- A visible band that joins a robot's side shells to the deck above and traps a light strip under its front. 50 a year.
- Heights from the shells' screw lugs (0). The band shows from 3 to 15 mm.
- Outline, half width / front / rear from the centre: 82 / 88 / 91 mm at the bottom, 77 / 81 / 81 mm at the top; superelliptic, exponent 2.95 in front and 3.6 behind.
- Six M3 screws rise from the lugs to deck bosses at 11 mm, at x, y = (±28, -66), (±58, -39), (±45, 66); front is -y.
- Light strip: 3 mm thick, 7 mm wide plus 1.4 mm of LEDs, lying at 0 to 3 mm round the front as far back as y = -19, with 2.9 mm holes at (0, -85) and (±76.2, -35).
- The deck's spigot hangs 2 mm down, 4 mm inside the top outline.
- The shells' wall is 2.5 mm. In front they flank a panel, whose seams at x = ±43.5 run on up the band as grooves.
- A paw may put 60 N anywhere on the deck.

At 50 a year a mould for a band this size would not pay, so it is printed in resin, sanded and painted. The wall is 2.5 mm and leaves room for the deck's spigot.

The screws must pull deck and shells together without crushing the light strip. Six bosses, 8.5 mm across, run from the lugs at 0 to the deck's bosses at 11 mm and take the clamping. Arms 4 mm thick tie them to the wall. If one boss took the whole paw, it would see 60 N / 48 mm² = 1.3 MPa.

A ledge, 2 mm thick and reaching 9 mm in, covers the strip and its LEDs. Three 2.3 mm pins drop into the strip's holes. At the rear, where there is no strip, a 1.8 mm lip reaches down inside the shells to keep the seam in line. It follows the slope of their wall, 0.2 mm clear of it, and the shells close on it from the sides. An upright lip 3.6 mm inside the outline would stand at least 0.7 mm clear, and the seam could step by that much before the lip held it.

The part in CadQuery (millimetres):

```python
"""Collar. The band above the light guide, which is the brief's light strip. The brief's height 0 is z = 191 here."""

import math
import cadquery as cq

FAR = 130  # past every face of the body
SIDES = (1, -1)
WALL = 2.5  # shells and this band
GAP = 0.2  # between the rear lip and the shells' wall
CLEAR_M3 = 3.4
BOSS_D = 8.5
ARM_W = 7
RING_Z = 191
RING_H = 3
DECK_Z = 206
FULL_FRONT, FULL_REAR = 2.95, 3.6  # how square the plan is; 2 is an ellipse
BODY = ((73, 88, 105.3, 100.2), (83, 91, 106, 101), (96, 92.7, 106.2, 101.7), (110, 93, 106, 102), (125, 92.6, 105, 102),
        (141, 91.4, 103, 101.4), (157, 89.6, 100, 100), (172, 87.2, 96.2, 97.8), (184, 84.8, 92.4, 95.2),
        (192.5, 82.7, 89, 92.2), (200, 79.8, 85.3, 87.3), (208, 75.5, 80.2, 79.5))
SEAM = ((43, 18), (46, 70), (46, 125), (43.5, 194))  # front panel's edge: half width, height
LAP = 1.8
RING_W = 7
RING_PINS = ((0, -85), (76.2, -35), (-76.2, -35))
TOP_SCREWS = ((28, -66), (58, -39), (45, 66))  # on each side, up into the deck
TOP_ARMS = ((28, -95), (90, -39), (45, 100))
DECK_BOSS_Z = 202


def block(xs, ys, zs):
    """A box between two values on each axis."""
    middle = tuple(sum(span) / 2 for span in (xs, ys, zs))
    return cq.Workplane("XY", origin=middle).box(*(abs(b - a) for a, b in (xs, ys, zs)))


def posts(d, spots, z0, z1):
    """Upright bosses, or holes."""
    return cq.Workplane("XY", origin=(0, 0, z0)).pushPoints(spots).circle(d / 2).extrude(z1 - z0)


def both(spots):
    return [(s * x, y) for s in SIDES for x, y in spots]


def plan(z, half, front, rear):
    """The body's outline at one height."""
    points = []
    for k in range(32):
        s, c = math.sin(k * math.pi / 16), math.cos(k * math.pi / 16)
        n, reach = (FULL_REAR, rear) if c > 0 else (FULL_FRONT, front)
        r = (abs(s) ** n + abs(c) ** n) ** (-1 / n)
        points.append(cq.Vector(half * r * s, reach * r * c, z))
    return cq.Wire.assembleEdges([cq.Edge.makeSpline(points, periodic=True, parameters=list(range(33)))])


def inward(rows, wall, columns=(1, 2, 3)):
    """The rows moved in by a wall's thickness, measured square to the skin."""
    near = [(rows[max(k - 1, 0)], rows[min(k + 1, len(rows) - 1)]) for k in range(len(rows))]
    return [[v - wall * math.hypot(1, (b[i] - a[i]) / (b[0] - a[0])) * (i in columns) for i, v in enumerate(row)] for row, (a, b) in zip(rows, near)]


def skin(rows, inset=0):
    return cq.Workplane(obj=cq.Solid.makeLoft([plan(*row) for row in inward(rows, inset)]))


def slab(at, inset, z0, z1):
    """The body's outline at one height, moved in and drawn out upright."""
    low, high = next((a, b) for a, b in zip(BODY, BODY[1:]) if a[0] <= at <= b[0])
    sizes = [u + (v - u) * (at - low[0]) / (high[0] - low[0]) - inset for u, v in zip(low[1:], high[1:])]
    return cq.Workplane(obj=cq.Solid.extrudeLinear(plan(z0, *sizes), [], cq.Vector(0, 0, z1 - z0)))


def bracket(spot, toward, z0, z1, width=ARM_W):
    """A round-ended arm from a screw's place out into the wall."""
    (x0, y0), (x1, y1) = spot, toward
    length = math.hypot(x1 - x0, y1 - y0)
    angle = math.degrees(math.atan2(y1 - y0, x1 - x0))
    return (
        cq.Workplane("XY", origin=((x0 + x1) / 2, (y0 + y1) / 2, z0))
        .slot2D(length + width, width, angle)
        .extrude(z1 - z0)
    )


low = RING_Z + RING_H
part = block((-FAR, FAR), (-FAR, FAR), (low, DECK_Z)).cut(skin(BODY, WALL))
part = part.union(slab(low, -1, low, low + 2).cut(slab(low, RING_W + 2, low, low + 2)))  # the ledge over the light guide
for spot, toward in zip(both(TOP_SCREWS), both(TOP_ARMS)):
    part = part.union(bracket(spot, toward, low, low + 4))
part = part.intersect(skin(BODY))

# the front seams run on as grooves
grooves = (
    cq.Workplane("XY", origin=(0, -FAR / 2, low))
    .pushPoints([(s * SEAM[-1][0], 0) for s in SIDES])
    .rect(0.6, FAR)
    .extrude(DECK_Z - low)
    .cut(skin(BODY, 0.5))
)

# The rear lip follows the slope of the shells' wall
lip = (
    skin(BODY, WALL + GAP)
    .cut(skin(BODY, WALL + GAP + LAP))
    .intersect(block((-FAR, FAR), (78, 78 + FAR), (RING_Z + 0.3, low)))
)

result = (
    part.cut(grooves)
    .union(posts(BOSS_D, both(TOP_SCREWS), RING_Z, DECK_BOSS_Z))
    .cut(posts(CLEAR_M3, both(TOP_SCREWS), RING_Z, DECK_BOSS_Z))
    .union(posts(2.3, RING_PINS, RING_Z + 0.5, low))
    .union(lip)
)
```
